Fourteen magnets of alternating polarity, each 1.5 g, 11 mm wide and 28.0 mm in outer radius, need a ring round them that holds them and closes their magnetic circuit in a drone motor's rotor. Measured rearward from the rim face of the cap that carries the ring, the magnets lie from 2.5 to 17.5 mm and the cap's aluminium spigot, 56.23 mm in diameter and notched for the magnets' ends, runs to 4 mm; the cap's rim is 60.4 mm across, and nothing may turn outside 68 mm. The rotor reaches 10,124 rpm and 1.94 N m outdoors, must run true within a 0.3 mm air gap, and is built 5,000 times a year.

The ring has to carry flux, so it is mild steel. Turning it from tube wastes little metal, and cutting bore and outside in one chucking keeps them concentric for the narrow air gap.

The bore is 56.2 mm: 0.1 mm of glue behind the magnets and a 0.03 mm press on the spigot. It is masked when the outside is coated black, because paint would spoil that fit. Outdoors the strips left bare between the magnets, 1.5 mm wide, would rust, so the magnets' glue must cover them and the rear chamfer too. The outside is 60.4 mm, flush with the cap. The 2.1 mm wall carries the flux from pole to pole at an estimated 1.9 T, which is high; a thicker wall would add turning mass.

At 18 mm long, the ring covers the magnets with 0.5 mm to spare at the rear. A 0.5 mm chamfer there leads them in.

Spin is a light load. The ring's own mass gives 7,850 × 30.9² = 7.5 MPa, and the magnets add about 3 MPa. The torque can't be left to the press alone: 40 °C of cooling shrinks the aluminium spigot away from the steel by 56.2 × 40 × 11.6 × 10⁻⁶ = 0.026 mm, nearly all of the 0.03 mm. Retaining compound on spigot and rim therefore holds the ring.

The part in CadQuery (millimetres):

```python
"""Rotor ring.

Z = 0 is its rear face, and Z points to the cap, whose rim face lies at Z = 18.
STATOR_AT, where the magnets' rear ends lie, and RING_AT count from the motor's mounting face.
"""

import cadquery as cq
from cadquery.selectors import RadiusNthSelector

BELL_D = 60.4
STATOR_AT = 11.5
RING_AT, RING_L, RING_EDGE = 11, 18, 0.3
RING_BORE = 56.2  # the wall behind the magnets carries their flux from pole to pole
RING_MOUTH = STATOR_AT - RING_AT  # the magnets' lead-in, a chamfer from the rear face down to their ends
SEAM = 0.15

inner, outer = RadiusNthSelector(0), RadiusNthSelector(1)

ring = cq.Workplane("XY").circle(BELL_D / 2).circle(RING_BORE / 2).extrude(RING_L)
ring = ring.faces("<Z").edges(outer).add(ring.faces(">Z").edges(inner)).chamfer(RING_EDGE)
ring = ring.faces("<Z").edges(inner).chamfer(RING_MOUTH)
ring = ring.faces(">Z").edges(outer).chamfer(SEAM)

result = ring
```
